The rail rollers of a greenhouse vehicle stand partly above its floor plate, through an opening of 104 × 70 in the 6 mm steel. Water and dirt that they throw up must not get into the body, which holds the battery and electronics.

Measured from the opening's centre at the floor's top:
- The roller turns about an axis 36.5 below, which runs along the opening's short side.
- Its flange is 112 across and lies from 23 to 30 toward one side.
- Its tread is 84 across and lies from 29 on the other side up to the flange.
- Keep at least 4 mm from everything that turns.
- Free room above the floor: 130 × 90, and 60 high.

There is no load beyond spray and the odd stone. The body is welded and painted as one. Four per vehicle, 120 a year.

The flange rises 56 − 36.5 = 19.5 mm above the floor, so the part is a shallow lid over the opening. I make it from 1.5 mm DC01: one laser-cut blank, folded down on four sides, with the corners welded shut. At 120 a year a deep-drawing tool would not pay, and the shape is simple to fold.

The lid is 26 mm high outside and 24.5 mm inside, which leaves 5 mm over the flange. Its outline of 110 × 76 stands 3 mm outside the opening on every side. The walls therefore land on solid floor, where a weld all round makes the joint watertight.

The roller needs no slot or hole in the lid, since its axle stays below the floor. With no load to carry, the sheet only has to be thick enough to weld without burning through.

CAD program (CadQuery, mm):

```python
"""Roller cover."""

import cadquery as cq

WELD_GAP = 0.1
ROLLER_COVER = dict(size=(110, 76, 26), t=1.5)


def folded(across, height, t, r, plane):
    """The section of a bent sheet, from its outside size and its inside radius."""
    outer, inner = across / 2, across / 2 - t
    bend = height - t - r
    return (
        cq.Workplane(plane)
        .moveTo(-outer, 0)
        .lineTo(-outer, bend)
        .tangentArcPoint((-inner + r, height), relative=False)
        .lineTo(inner - r, height)
        .tangentArcPoint((outer, bend), relative=False)
        .lineTo(outer, 0)
        .lineTo(inner, 0)
        .lineTo(inner, bend)
        .tangentArcPoint((inner - r, height - t), relative=False)
        .lineTo(-inner + r, height - t)
        .tangentArcPoint((-inner, bend), relative=False)
        .lineTo(-inner, 0)
        .close()
    )


def channel(across, along, height, t, plane):
    """A bent sheet with two walls, which run on past the bends towards the corners."""
    half = across / 2 - t / 2
    wall = height - 2 * t - 1
    walls = (
        cq.Workplane(plane)
        .pushPoints([(-half, wall / 2), (half, wall / 2)])
        .rect(t, wall)
        .extrude(along / 2 - t - WELD_GAP, both=True)
    )
    return folded(across, height, t, t, plane).extrude(along / 2 - 2 * t, both=True).union(walls)


def tray(length, width, height, t):
    """A tray upside down; its walls meet at the corners, which are welded shut."""
    return channel(width, length, height, t, "YZ").union(channel(length, width, height, t, "XZ"))


def make_roller_cover():
    return tray(*ROLLER_COVER["size"], ROLLER_COVER["t"])


result = make_roller_cover()
```
